This cover closes the nose of a small camera drone, lifts off by hand for battery changes, and carries the GPS receiver. Measure x forward from the opening's rear foot and z up from its seat at the centre line; the seat falls 1° to each side. The hull's back stands at z = 41, 28, 16 and 0 at x = -4, 45, 75 and 96, where the hull is at most 50, 44, 34 and 22 mm wide. The opening's rear edge leans 7° aft above a 19 mm corner radius. Below the seat, the way in is 22 mm wide from x = 35 to 77. Magnets of 6 mm diameter lie flush in the seat at x = 43, 14.5 mm each side of centre. The receiver is 25 x 25 x 8 mm, centred at x = 20 with its aerial up and its plug aft. A battery plug rises to z = 9 near x = 3, 16 mm off centre. Suction reaches 1 N in flight; 2,000 are needed yearly.

The hatch continues a doubly curved hull and has to be light, so it is moulded in bead foam. The mould parts along the rim: one side forms the crown, the other the seat and all the pockets.

A spigot 3 mm deep enters the 22 mm way with about 0.3 mm to spare on each side. It stops the hatch sliding sideways or forward, and the opening's rear edge stops it sliding aft, so the magnets only have to resist the 1 N of lift. Their two pockets are 3 mm deep, which brings magnet face to magnet face at the seat.

The receiver's pocket is 25.2 mm wide and reaches 23 mm above the seat, with only foam over the aerial. It runs out through the rear face to let the plug and cable pass. A wider pocket, 34 mm across and 11 mm high, clears the battery plug. A third pocket further forward takes out foam. The rear foot has a 0.5 mm seam, so the hatch lifts without rubbing.

CAD program (CadQuery, mm):

```python
"""Hatch. x runs forward, y to the left and z up; the brief's datum lies at x = 545, z = 60."""

import math
import cadquery as cq

DRAFT = 2
SEAT_DRAFT = 1
GLUE = 0.1  # bond line in foam
POD = [(62, 3.5, 8, 29, 19, 2.4, 2.4), (90, 6, 9, 33, 21, 2.4, 2.4), (130, 8, 10, 35, 22, 2.4, 2.4), (200, 10, 11, 38, 24, 2.4, 2.4),
       (265, 12, 11, 39, 25, 2.4, 2.4),
       (310, 15, 11, 47, 29, 2.4, 2.4), (340, 18, 10, 56, 33, 2.6, 2.6), (370, 21, 9, 80, 40, 3, 2.8),  # the back behind the wing
       (405, 24, 7, 109, 48, 3.8, 3), (450, 26, 4, 113, 54, 4, 3.3), (500, 26, 1, 110, 55, 3.4, 3.4), (541, 25, 0, 101, 50, 2.7, 3.2),
       (590, 22, 1, 88, 44, 2.5, 2.8), (620, 17, 5, 76, 39, 2.4, 2.5), (641, 11, 14, 60, 36, 2.2, 2.2), (650, 6.5, 21, 48, 34, 2, 2),
       (654, 3, 28, 40, 34, 2, 2), (655, 1, 32, 36, 34, 2, 2)]
POD_SECTIONS, OUTSIDE = 48, 30
HATCH_Z, HATCH_FOOT_X, HATCH_LEAN, HATCH_CORNER, HATCH_SEAM = 60, 545, 7, 19, 0.5
MAGNET_X, MAGNET_Y, MAGNET_D, MAGNET_HEIGHT = 588, 14.5, 6, 3
SPIGOT_REAR, SPIGOT_DEPTH, HATCH_ROOMS = 584, 3, [(535, 580, 25.2, 83), (534, 572, 34, 71), (588, 613, 14, 74)]  # from x, to x, width, top
HATCH_WAY = (544, 622, 11)


def tan(degrees):
    return math.tan(math.radians(degrees))


MAGNET_Z = HATCH_Z - MAGNET_Y * tan(SEAT_DRAFT)


def running(steps):
    """The distance covered before each step and after the last."""
    run = [0]
    for step in steps:
        run.append(run[-1] + step)
    return run


def step_at(run, s):
    """The index of the step in which the distance s falls."""
    return min(sum(r <= s for r in run), len(run) - 1) - 1


def faired(rows, count, sizes):
    """Rows at even steps, on curves that pass through the given ones and never overshoot them."""
    steps = [math.dist(a[:sizes], b[:sizes]) for a, b in zip(rows, rows[1:])]
    rates = [[(v - u) / h for u, v in zip(a, b)] for a, b, h in zip(rows, rows[1:], steps)]
    slopes = [rates[0], *([2 * p * q / (p + q) if p * q > 0 else 0 for p, q in zip(a, b)] for a, b in zip(rates, rates[1:])), rates[-1]]
    run, out = running(steps), []
    for i in range(count):
        s = run[-1] * i / (count - 1)
        k = step_at(run, s)
        t, h = (s - run[k]) / steps[k], steps[k]
        out.append([(1 + 2 * t) * (1 - t) ** 2 * a + t * (1 - t) ** 2 * h * p + t * t * (3 - 2 * t) * b + t * t * (t - 1) * h * q
                    for a, b, p, q in zip(rows[k], rows[k + 1], slopes[k], slopes[k + 1])])
    return out


def arch(points, start, end, count=16):
    """A spline through evenly spaced points of a fine polyline, closed by a straight line."""
    run = running((b - a).Length for a, b in zip(points, points[1:]))
    spots = [points[0]]
    for k in range(1, count):
        s = run[-1] * k / count
        i = step_at(run, s)
        spots.append(points[i] + (points[i + 1] - points[i]) * ((s - run[i]) / (run[i + 1] - run[i])))
    spots.append(points[-1])
    ways = [cq.Vector(v).normalized() * (run[-1] / count) for v in (start, end)]
    spline = cq.Edge.makeSpline(spots, tangents=ways, parameters=list(range(count + 1)), scale=False)
    return cq.Wire.assembleEdges([spline, cq.Edge.makeLine(points[-1], points[0])])


def pod_section(x, wide, low, high, mid, full_above, full_below):
    points = []
    for k in range(201):
        turn = k * math.pi / 200
        reach, full = (high - mid, full_above) if k < 100 else (low - mid, full_below)
        y = wide * math.sin(turn) ** (2 / full) if 0 < k < 200 else 0
        points.append(cq.Vector(x, y, mid + (reach - math.copysign(y * tan(DRAFT), reach)) * abs(math.cos(turn)) ** (2 / full)))
    return arch(points, (0, 1, -tan(DRAFT)), (0, -1, -tan(DRAFT)))


def pod_skin():
    """The left half of the pod."""
    return cq.Solid.makeLoft([pod_section(*row) for row in faired(POD, POD_SECTIONS, 4)])


def drafted(outline, plane, floor, mouth, draft=DRAFT):
    """A pocket of this outline at its floor, which widens toward its mouth; both are levels above the plane."""
    wide = outline.offset2D(abs(mouth - floor) * tan(draft), "intersection")[0]
    base = cq.Plane.named(plane).location
    return cq.Solid.makeLoft([outline.moved(base * cq.Location((0, 0, floor))), wide.moved(base * cq.Location((0, 0, mouth)))], True)


def hatch_outline(seam):
    foot, high = HATCH_FOOT_X + seam, 60
    wire = cq.Wire.makePolygon([(foot, HATCH_Z), (POD[-1][0] + 30, HATCH_Z), (POD[-1][0] + 30, HATCH_Z + high),
                                (foot - high * tan(HATCH_LEAN), HATCH_Z + high)], close=True)
    corner = min(wire.Vertices(), key=lambda v: math.dist((v.X, v.Y), (foot, HATCH_Z)))
    return wire.fillet2D(HATCH_CORNER, [corner])


def between(x0, x1, y0, y1, radius):
    wire = cq.Wire.makePolygon([(x0, y0), (x1, y0), (x1, y1), (x0, y1)], close=True)
    return wire.fillet2D(radius, wire.Vertices())


def hatch_spigot():
    return drafted(between(SPIGOT_REAR, HATCH_WAY[1] - 0.3, 0.3 - HATCH_WAY[2], HATCH_WAY[2] - 0.3, 2), "XY", HATCH_Z - SPIGOT_DEPTH, HATCH_Z + 1)


def hatch_pockets():
    rooms = [drafted(between(rear, front, -wide / 2, wide / 2, 2), "XY", top, HATCH_Z - SPIGOT_DEPTH - 1) for rear, front, wide, top in HATCH_ROOMS]
    magnets = [drafted(cq.Wire.makeCircle((MAGNET_D + GLUE) / 2, cq.Vector(MAGNET_X, y, 0), cq.Vector(0, 0, 1)), "XY", MAGNET_Z + MAGNET_HEIGHT, HATCH_Z - 1)
               for y in (MAGNET_Y, -MAGNET_Y)]
    return rooms + magnets


hatch = (
    cq.Workplane(obj=pod_skin())
    .intersect(cq.Workplane(obj=drafted(hatch_outline(HATCH_SEAM), "XZ", 0, -OUTSIDE, SEAT_DRAFT)))
    .mirror("XZ", union=True)
    .union(cq.Workplane(obj=hatch_spigot()))
)
for pocket in hatch_pockets():
    hatch = hatch.cut(cq.Workplane(obj=pocket))

result = hatch
```
